- Needed: 6,000 a year of a fixed axle that runs right across a pool robot and carries two brush rollers.
- Datum: the robot's mid-plane, at 0 along the axle.
- Ends: moulded brackets with blind seats, 10.12 to 10.24 mm in diameter. Their floors lie at ±197 mm and are 2.6 mm thick, with a hole for an M5 × 12 screw from outside. The axle must tie the two brackets together and not turn.
- Rollers: plain plastic bearings, 10.24 mm at their narrowest, at 0.3 to 18 mm and at 156 to 189 mm on each side. They slide on over the ends.
- Worst load: the robot, full of water, is set down on one end. About 110 N acts near the middle and 45 N at each outer bearing.
- It stays in chlorinated, salted water at up to 35 °C.

The plastic bearings run straight on this bar, so it must stay smooth in salt and chlorine: stainless steel 316, cut from bright bar, with only the ends turned and tapped, then passivated.

At 10 mm it fits seats and bearings as drawn. Between the seats, about 387 mm apart, 110 N in the middle gives 10,600 N mm. The outer bearings add about 900. Over a section modulus of 98 mm³ that is about 118 MPa, below the yield of 316, and the bar sags about 1.6 mm.

The length is 394 mm, so both ends meet the floors of their seats. An M5 thread in each end, 12 mm deep, takes the screw, of which 9.4 mm enters. The screws clamp the brackets to the axle, which ties them together and stops it from turning. Chamfers of 1 mm lead the bearings on.

CAD program (build123d, mm):

```python
"""Axle. A screw in each end ties it to both brackets."""

import math
from build123d import *

AXLE_D = 10
AXLE_END = 197
AXLE_CHAMFER = 1
AXLE_THREAD = 5
AXLE_CORE = 4.2
AXLE_LEAD_IN = 0.3
AXLE_TAPPED = 12
AXLE_DRILLED = 15


def tan(degrees):
    return math.tan(math.radians(degrees))


def half_section(profile):
    """A face in the xz plane through (radius, z); a third number rounds that corner."""
    face = Face(Wire.make_polygon([(r, 0, z) for r, z, *_ in profile]))
    for r, z, corner in (p for p in profile if len(p) > 2):
        face = face.fillet_2d(corner, face.vertices().sort_by_distance((r, 0, z))[:1])
    return face


def turned(*profile):
    """A body of revolution about z."""
    return Solid.revolve(half_section(profile), 360, Axis.Z)


thread, core = AXLE_THREAD / 2, AXLE_CORE / 2
hole = Pos(0, 0, AXLE_END) * turned((0, 0), (thread + AXLE_LEAD_IN, 0), (thread, -AXLE_LEAD_IN), (thread, -AXLE_TAPPED), (core, -AXLE_TAPPED), (core, -AXLE_DRILLED), (0, -AXLE_DRILLED - core * tan(31)))
with BuildPart() as axle:
    Cylinder(AXLE_D / 2, 2 * AXLE_END)
    chamfer(axle.edges().filter_by(GeomType.CIRCLE), AXLE_CHAMFER)
    add([hole, Rot(180, 0, 0) * hole], mode=Mode.SUBTRACT)

result = axle.part
```
